This is the cabin of an unpowered display model of a two-seat passenger drone. It hangs under the model's body and shows its interior to visitors.

- Datum: the centre of the joint with the body, a level plane. The body is round there, 130 mm across, with a spigot of 128.2 mm that reaches 3 mm down.
- Four M3 screws come down through the joint on a radius of 42 mm, on the two centre lines, and reach 5.5 mm below it.
- Two seats, each 69 mm wide, stand side by side, 71 mm between centres. Each has two 5.3 mm holes underneath, 4.5 mm deep and 28 mm apart front to back; the rear one is 1 mm longer. They go in after the cabin is made.
- Room between the landing legs: 200 mm wide, 225 mm down from the joint.
- Open windscreen and side windows, visible doors, a console and foot rests.
- It takes a 20 N push, and the model's 18 N when that rests in a cradle.
- Five a year, used indoors.

The cabin is a thin closed shape with a floor, a ceiling and a console inside, where supports would be hard to remove. I sinter it upright in PA12, in one piece with 1.4 mm walls. It comes out 168 mm wide, 247 mm long and 204 mm high.

The windscreen opening is also the way in for the seats. Each seat stands on a 9 x 44 mm plinth with two 5 mm pegs, which place it while the glue sets. A 14 mm hole behind each seat lets the powder out from under the floor.

The doors are only seams, 0.8 mm wide and 0.4 mm deep, so 1 mm of wall remains behind them. Four bosses run from the ceiling up to the joint and take heat-set inserts for the body's screws. They are bored out from below, which leaves four round recesses in the ceiling.

CAD program (CadQuery, mm):

```python
"""Cabin. Z runs up from its lowest point, so the joint with the body, the brief's datum, is at Z = 204; the front faces -Y."""

import math
import cadquery as cq


def sin(degrees):
    return math.sin(math.radians(degrees))


def cos(degrees):
    return math.cos(math.radians(degrees))


def polar(radius, degrees, about=(0, 0)):
    return (about[0] + radius * cos(degrees), about[1] + radius * sin(degrees))


def bearing(a, b):
    return math.degrees(math.atan2(b[1] - a[1], b[0] - a[0]))


INSERT_D = 4
INSERT_HOLE = 8.5
LEAD_IN, SEAM_WIDTH, SEAM_DEPTH = 0.4, 0.8, 0.4
WALL = 1.2
NECK_Z = 242
NECK_R = 66
CABIN_SCREW_R = 42
CABIN_Z = 38
CABIN_TOP = NECK_Z - CABIN_Z
CABIN = [  # height, half width, front, back, fullness behind and before, widest line
    (0, 12, -102, -36, 2.4, 2.4, -70), (1.5, 21, -117, -14, 2.6, 2.6, -63), (6, 34, -132, 14, 3, 2.8, -50), (15, 52, -142, 44, 3.8, 2.9, -32), (31, 71, -151, 70, 4.5, 3, -20),
    (52, 82, -156, 84, 4.6, 3.1, -18), (78, 84, -153, 90, 4.6, 3.1, -18), (104, 83.5, -138, 91, 4.6, 3.1, -18), (131, 82.5, -116, 87, 4.6, 3.1, -18), (152, 80.5, -94, 79, 4, 2.8, -15),
    (166, 73.5, -77, 72, 2.6, 2.3, -7), (178, 68.5, -69, 68, 2, 2, -1), *((z, NECK_R, -NECK_R, NECK_R, 2, 2, 0) for z in (CABIN_TOP - 6, CABIN_TOP + 45))]
CABIN_WALL, CABIN_FLOOR, CEILING, CEILING_RECESS = 1.4, 29, 175, 10
FLOOR_PORT, FLOOR_PORT_Y, PLINTH = 14, 38, (9, 44)
WINDSCREEN = [(-74, 174), (-66, 168), (-63.5, 156), (-65, 143), (-77, 127), (-90, 100), (-96, 71), (-100, 55), (-109, 43), (-122, 36), (-135, 34)]
WINDOW = [(5, 59.5), (22, 66), (32, 85), (36, 108), (32, 133), (18, 150), (-8, 155), (-42, 143), (-62, 124), (-75, 97), (-76, 78), (-68, 65), (-52, 59.5)]
DOOR = [(-8, 161), (-45, 149), (-68, 127), (-83, 95), (-88, 66), (-81, 47), (-52, 37), (-15, 34), (18, 34), (33, 44), (40, 72), (42, 108), (38, 136), (22, 155)]
CONSOLE_TOP, CONSOLE_HALF, CONSOLE_FOOT, CONSOLE_BACK = 79, 14, 20, [(-143, 79), (-86, 27)]
FOOT_REST, FOOT_REST_Y = [(22, 28), (22, 42), (50, 42), (58, 35), (58, 28)], (-110, -100)
SEAT_X = 35.5
SEAT_Z = CABIN_FLOOR + 4
SEAT_PEGS = [-14, 14]
PEG_D = 5
PEG_L = 3.5


def section(x, y0, y1, z0, z1, n, mid):
    """The outline across X at x: y0 to y1 wide at height mid, z0 to z1 high. n, above and below: 2 is an ellipse, 6 nearly square."""
    y, half, edges = (y0 + y1) / 2, (y1 - y0) / 2, []
    for high, power in zip((z1 - mid, z0 - mid), n):
        turns = [k * math.pi / 400 for k in range(401)]
        rise = [abs(math.sin(t)) ** (2 / power) if 0 < k < 400 else 0 for k, t in enumerate(turns)]
        fine = [cq.Vector(x, y + half * math.copysign(abs(math.cos(t)) ** (2 / power), math.cos(t)), mid + high * r) for t, r in zip(turns, rise)]
        run = [0]
        for a, b in zip(fine, fine[1:]):
            run.append(run[-1] + (b - a).Length)
        points = [fine[0]]
        for k in range(1, 12):
            s = run[-1] * k / 12
            i = sum(r <= s for r in run) - 1
            points.append(fine[i] + (fine[i + 1] - fine[i]) * ((s - run[i]) / (run[i + 1] - run[i])))
        points.append(fine[-1])
        ways = [cq.Vector(0, 0, way * high).normalized() * (run[-1] / 12) for way in (1, -1)]
        edges.append(cq.Edge.makeSpline(points, tangents=ways, parameters=list(range(13)), scale=False))
    return cq.Wire.assembleEdges(edges)


def even(rows, count):
    """Rows at even steps, on curves that pass through the given ones and never overshoot them."""
    steps = [math.hypot(b[0] - a[0], max(abs(v - u) for u, v in zip(a[1:5], b[1:5]))) for a, b in zip(rows, rows[1:])]
    rates = [[(v - u) / h for u, v in zip(a, b)] for a, b, h in zip(rows, rows[1:], steps)]
    slopes = [rates[0], *([2 * p * q / (p + q) if p * q > 0 else 0 for p, q in zip(a, b)] for a, b in zip(rates, rates[1:])), rates[-1]]
    out = []
    for i in range(count):
        s, k = i * sum(steps) / (count - 1), 0
        while k < len(steps) - 1 and s > steps[k]:
            s, k = s - steps[k], k + 1
        t, h = s / steps[k], steps[k]
        out.append([(1 + 2 * t) * (1 - t) ** 2 * a + t * (1 - t) ** 2 * h * p + t * t * (3 - 2 * t) * b + t * t * (t - 1) * h * q for a, b, p, q in zip(rows[k], rows[k + 1], slopes[k], slopes[k + 1])])
    return out


def smooth(rows, at, count, wall=0.0, ends=(0, 0)):
    """A solid along X through rows (x, y0, y1, z0, z1, n above, n below, mid). With wall: the room inside it, its ends moved in by ends."""
    if wall:
        fine = even(rows, 8 * count)
        near = lambda x: min(fine, key=lambda r: abs(r[0] - x))
        inner = []
        for r in even(rows, count):
            x = min(max(r[0], rows[0][0] + ends[0]), rows[-1][0] - ends[1])
            reach = [(q, math.sqrt(wall**2 - (q[0] - x) ** 2)) for q in fine if abs(q[0] - x) < wall] or [(near(x), wall)]
            sides = [way * max(way * q[i] + d for q, d in reach) for i, way in ((1, 1), (2, -1), (3, 1), (4, -1))]
            if not inner or x > inner[-1][0] + 0.2:
                inner.append((x, *sides, *near(x)[5:]))
        rows = inner
    return cq.Solid.makeLoft([section(*r[:5], r[5:7], r[7]).moved(at) for r in even(rows, count)])


def mirrored(points):
    """A half outline at +X, top to bottom, closed by its mirror image."""
    return [*points, *((-x, y) for x, y in reversed(points))]


def cabin_skin(wall=0.0):
    """The egg and its neck, which is cut to height. With wall, the room inside."""
    rows = [(z, -half, half, front, back, behind, before, mid) for z, half, front, back, behind, before, mid in CABIN]
    upright = cq.Location(cq.Plane(origin=(0, 0, 0), xDir=(0, 0, 1), normal=(0, 1, 0)))
    above = cq.Workplane("XY", origin=(0, 0, CABIN_TOP)).box(400, 400, 100, centered=(True, True, False))
    return cq.Workplane(obj=smooth(rows, upright, 32, wall, (wall, 0))).cut(above)


def console(wall=0.0):
    """The block at the front sill; it runs out through the cabin's nose."""
    sill = WINDSCREEN[-1][1]
    (top_y, top_z), (foot_y, foot_z) = CONSOLE_BACK
    side = (
        cq.Workplane("YZ")
        .polyline([(-175, 0), (foot_y - 1.5 * wall, 0), (foot_y - 1.5 * wall, foot_z), (top_y - 1.5 * wall - 5.5, top_z + 5), (-175, top_z + 5)])
        .close()
        .extrude(50, both=True)
    )
    return (
        cq.Workplane("XZ", origin=(0, -80, 0))
        .polyline(mirrored([(CONSOLE_HALF - wall, CONSOLE_TOP - wall), (CONSOLE_FOOT - wall, sill - 12)]))
        .close()
        .extrude(90)
        .edges("|Y and >Z")
        .fillet(4 - wall)
        .intersect(side)
    )


sill = WINDSCREEN[-1][1]
partitions = (  # what stands inside the shell
    cq.Workplane("XY")
    .pushPoints([(0, 0, CABIN_FLOOR - WALL), (0, 0, CEILING)])
    .box(200, 340, WALL, centered=(True, True, False))
    .union(console())
    .cut(console(CABIN_WALL))
)

# the sill sweeps up into the console
sweep_up = (
    cq.Workplane("XZ", origin=(0, -136, 0))
    .polyline(mirrored([(CONSOLE_HALF - 1, CONSOLE_TOP), (CONSOLE_FOOT - 1.8, sill - 0.1), (45, sill - 0.1), (45, sill - 5)]))
    .close()
    .extrude(40)
    .edges("|Y")
    .edges(cq.selectors.BoxSelector((-20, -180, sill - 1), (20, -130, sill + 1)))
    .fillet(12)
    .cut(cq.Workplane("XY", origin=(0, -156, sill + 14)).box(60, 60, CONSOLE_TOP, centered=(True, True, False)))
)
windscreen = (
    cq.Workplane("YZ")
    .spline(WINDSCREEN, tangents=[(1, 0), (-1, 0)], scale=False)
    .lineTo(-175, sill)
    .lineTo(-175, WINDSCREEN[0][1])
    .close()
    .extrude(100, both=True)
    .cut(sweep_up)
    .cut(console())
)

middle = [sum(p[i] for p in DOOR) / len(DOOR) for i in (0, 1)]
seam = (
    cq.Workplane("YZ", origin=(60, 0, 0))
    .spline(DOOR, periodic=True, makeWire=True)
    .spline([polar(SEAM_WIDTH, bearing(p, middle), p) for p in DOOR], periodic=True, makeWire=True)
    .extrude(30)
    .mirror("YZ", union=True)
    .cut(cabin_skin(SEAM_DEPTH))
)
room = cabin_skin(CABIN_WALL).cut(partitions)
window = (
    cq.Workplane("YZ")
    .spline(WINDOW, tangents=[(1, 0), (1, 0)], scale=False)
    .close()
    .extrude(100, both=True)
)
cabin = cabin_skin().cut(seam).cut(room).cut(windscreen).cut(window)

# foot rests
rests = (
    cq.Workplane("XZ", origin=(0, FOOT_REST_Y[1], 0))
    .polyline(FOOT_REST)
    .close()
    .extrude(FOOT_REST_Y[1] - FOOT_REST_Y[0])
    .edges("|Y and >Z")
    .fillet(2)
    .mirror("YZ", union=True)
)
cabin = cabin.union(rests)

# plinths and pegs for the seats, and holes that let the powder out
plinths = (
    cq.Workplane("XY", origin=(0, 0, CABIN_FLOOR - 0.5))
    .pushPoints([(SEAT_X, 0), (-SEAT_X, 0)])
    .box(*PLINTH, SEAT_Z - CABIN_FLOOR + 0.5, centered=(True, True, False))
)
pegs = (
    cq.Workplane("XY", origin=(0, 0, SEAT_Z))
    .pushPoints([(x, y) for x in (SEAT_X, -SEAT_X) for y in SEAT_PEGS])
    .circle(PEG_D / 2)
    .extrude(PEG_L)
    .faces(">Z")
    .edges()
    .chamfer(LEAD_IN)
)
ports = (
    cq.Workplane("XY", origin=(0, 0, CABIN_FLOOR))
    .pushPoints([(SEAT_X, FLOOR_PORT_Y), (-SEAT_X, FLOOR_PORT_Y)])
    .circle(FLOOR_PORT / 2)
    .extrude(-2 * WALL)
)
cabin = cabin.union(plinths).union(pegs).cut(ports)

# four bosses over the ceiling carry the cabin
bosses = (
    cq.Workplane("XY", origin=(0, 0, CEILING + 0.5))
    .polarArray(CABIN_SCREW_R, 0, 360, 4)
    .circle(CEILING_RECESS / 2 + CABIN_WALL)
    .extrude(CABIN_TOP - CEILING - 0.5)
)
recesses = (
    cq.Workplane("XY", origin=(0, 0, CEILING))
    .polarArray(CABIN_SCREW_R, 0, 360, 4)
    .circle(CEILING_RECESS / 2)
    .extrude(CABIN_TOP - CEILING - INSERT_HOLE - 2)
)
cabin = (
    cabin.union(bosses)
    .cut(recesses)
    .copyWorkplane(cq.Workplane("XY", origin=(0, 0, CABIN_TOP)))
    .polarArray(CABIN_SCREW_R, 0, 360, 4)
    .cskHole(INSERT_D, INSERT_D + 2 * LEAD_IN, 90, depth=INSERT_HOLE)
)

result = cabin
```
